When the base axis of a 20 kg robot arm overruns, this pin hangs from the turning gear case and pushes a loose steel slider along a curved track until the slider meets a buffer. Taking the underside of the case as datum, the pin's seat is a bore 22 mm wide and 28 mm deep going up, with a 0.5 mm chamfer at its mouth and a 9 mm hole running on through 23 mm of steel; going down, the slider's top lies at 0.5 mm and the floor of the 24 mm wide track at 14 mm. The drive can press with 20 kN from either side and an overrun with up to 50 kN, coolant mist reaches the gap, and 1,000 pins are needed a year.

The load is pure side force on a short stub, so a plain round pin serves both directions and needs no alignment. I make it 21.96 mm thick, which slips into the seat and leaves 1 mm on each side in the track. It stands 13 mm out of the case: 1 mm clear of the floor, with about 12 mm of its length against the slider.

At 50 kN the force acts about 7 mm from the seat's support. That is 350 N m on a section modulus of 1,040 mm³, or 340 MPa. Mild steel would bend, so I turn it from tempered 42CrMo4 bar, with a yield of some 750 MPa, and blacken it against the mist.

An M8 thread, 14 mm deep in the upper end, takes a screw through the case. It ends well inside the seat, so the loaded section stays solid.

CAD program (FreeCAD, mm):

```python
"""A1 stop pin."""

import FreeCAD as App
import Part
from FreeCAD import Vector

PITCH = 1.25  # ISO 261
LEAD_IN = 0.5
SLIP = 0.04  # off the shaft of a pilot

TRACK_DEPTH = 12
STOP_PIN, STOP_PIN_SEAT = 22, 28
TAP, TAP_DEPTH = 8, 14


def drill(shape, d, depth):
    """Drills down from the top of the pin."""
    return shape.cut(Part.makeCylinder(d / 2, depth, Vector(0, 0, STOP_PIN_SEAT - depth)))


start = -TRACK_DEPTH - 1
pin = Part.makeCylinder((STOP_PIN - SLIP) / 2, STOP_PIN_SEAT - start, Vector(0, 0, start))
pin = pin.makeChamfer(LEAD_IN, [e for e in pin.Edges if isinstance(e.Curve, Part.Circle)])

pin = drill(pin, TAP, TAP_DEPTH)
pin = drill(pin, round(TAP - PITCH + 0.001, 1), TAP_DEPTH + 3 * PITCH)

result = pin
Part.show(result)
```
